We need a cover for the battery and electronics on the back of a walking exoskeleton. It closes against a metal tub whose rim is 180 x 180 mm with R38 corners. M3 threads, 11 mm deep, lie in the rim 83 mm either side of the centre, at 27 mm below and 23 mm above it.

Behind the rim plane the battery and its strap stand up to 47 mm high, over 134 mm of width, from 3 mm above the centre down to 73 mm below. The cover may stand 60 mm behind the rim. Chair backs and door frames will rub it.

On the wearer's left it carries a rocker switch with a 19 x 12.7 mm body, an M12 cable gland and a charge jack with an M8 thread. A 2.4 GHz antenna is stuck inside and must work through the wall. It is wiped clean indoors. Only 20 a year are needed, and there will be no mould.

The antenna rules out metal, and 20 a year without a mould points to printing. I choose ABS, painted white, which is tough enough for knocks.

The box is 54 mm deep with 2.5 mm walls, so 51.5 mm is free inside and the battery strap keeps 4.5 mm of air. A 15 mm bevel runs round the back edge, where the box would catch on chairs. The inside follows it, so the wall keeps its thickness.

It prints with its back on the bed and the open side up. The bevel rises at 45° and needs no support.

The four screws sit in columns joined to the side walls. Wells open on the bevel and run in 38 mm, measured on their axis, to countersunk seats 46 mm from the back. These lie in the last 8 mm of plastic, so short M3 x 16 screws reach the tub. The seats are 45° cones, which also print unsupported.

The left wall has a 19.2 x 12.9 mm opening for the switch and holes of 12.2 and 8.2 mm for gland and jack.

The part in build123d (millimetres):

```python
"""Control box. Its back lies at Z = 0, its open side at the top."""

from build123d import *

CLEARANCE = {2: 2.4, 3: 3.4, 4: 4.5, 5: 5.5, 6: 6.6}  # ISO 273 medium
SINK = 2.24  # ISO 10642 head, in diameters
SKIN = 2.5
BOX_SIZE = 180
BOX_R = 38
BOX_DEPTH = 54
BOX_BEVEL = 15
BOX_SEAT = 46
BOX_SCREWS = [(x, y) for x in (-83, 83) for y in (-27, 23)]
SWITCH_AT, GLAND_AT, JACK_AT = (-2, 30), (42, 32), (-44, 32)  # on the left wall
UP, DOWN = (0, 0, 1), (0, 0, -1)


def at(spots, z, dy=0):
    return [(x, y + dy, z) for x, y in spots]


def facing(spot, out):
    return Location(Plane(spot, z_dir=out))


def rim(part, z, d=None):
    """The outer edges of the largest face at height z, or the circle of diameter d there."""
    if d:
        return [e for e in part.edges().filter_by(GeomType.CIRCLE).filter_by_position(Axis.Z, z, z) if abs(2 * e.radius - d) < 1e-4]
    return max(part.faces().filter_by(Plane.XY).filter_by_position(Axis.Z, z, z), key=lambda f: f.area).outer_wire().edges()


def layer(sketch, z0, z1, mode=Mode.ADD):
    extrude(sketch.moved(Pos(0, 0, z0)), amount=z1 - z0, dir=UP, mode=mode)


def pocket(sketch, z0, z1):
    layer(sketch, z0, z1, Mode.SUBTRACT)


def panel(x0, x1, y0, y1, r=0):
    with BuildSketch() as sketch:
        with Locations(((x0 + x1) / 2, (y0 + y1) / 2)):
            RectangleRounded(abs(x1 - x0), abs(y1 - y0), r) if r else Rectangle(abs(x1 - x0), abs(y1 - y0))
    return sketch.sketch


def centred(width, height, r=0, y=0):
    return panel(-width / 2, width / 2, y - height / 2, y + height / 2, r)


def slot(a, b, width):
    with BuildSketch() as sketch:
        SlotCenterPoint(((a[0] + b[0]) / 2, (a[1] + b[1]) / 2), b, width)
    return sketch.sketch


def polygon(points):
    with BuildSketch() as sketch:
        with BuildLine():
            Polyline(points, close=True)
        make_face()
    return sketch.sketch


def spin(profile, mode=Mode.ADD):
    """Revolves a profile of (radius, z) about Z."""
    revolve(polygon(profile).moved(Rot(90, 0, 0)), Axis.Z, mode=mode)


def holes(spots, out, d, depth, head=()):
    """Holes that enter at the spots, against the direction out; head is the mouth's profile of (radius, z)."""
    with BuildPart(mode=Mode.PRIVATE) as tool:
        spin([(0, 0), *(head or [(d / 2, 0)]), (d / 2, -depth), (0, -depth)])
    with Locations(*[facing(spot, out) for spot in spots]):
        add(tool.part, mode=Mode.SUBTRACT)


def sunk_holes(spots, out, m, depth):
    r = SINK * m / 2
    holes(spots, out, CLEARANCE[m], depth, [(r, 0), (CLEARANCE[m] / 2, CLEARANCE[m] / 2 - r)])


half = BOX_SIZE / 2
with BuildPart(mode=Mode.PRIVATE) as room:
    layer(centred(BOX_SIZE - 2 * SKIN, BOX_SIZE - 2 * SKIN, BOX_R - SKIN), SKIN, BOX_DEPTH)
    chamfer(rim(room, SKIN), BOX_BEVEL - 1.4)
    for x, y in BOX_SCREWS:
        pocket(slot((x, y), (2 * x, y), 11), 0, BOX_DEPTH)
with BuildPart() as part:
    layer(centred(BOX_SIZE, BOX_SIZE, BOX_R), 0, BOX_DEPTH)
    chamfer(rim(part, 0), BOX_BEVEL)
    add(room.part, mode=Mode.SUBTRACT)
    holes(at(BOX_SCREWS, 0), DOWN, SINK * 3, BOX_SEAT)
    sunk_holes(at(BOX_SCREWS, BOX_SEAT), DOWN, 3, BOX_DEPTH - BOX_SEAT)
    with BuildSketch(Plane.YZ.offset(half)):
        with Locations(SWITCH_AT):
            Rectangle(19.2, 12.9)
        with Locations(GLAND_AT):
            Circle(6.1)
        with Locations(JACK_AT):
            Circle(4.1)
    extrude(amount=-SKIN, mode=Mode.SUBTRACT)

result = part.part
```
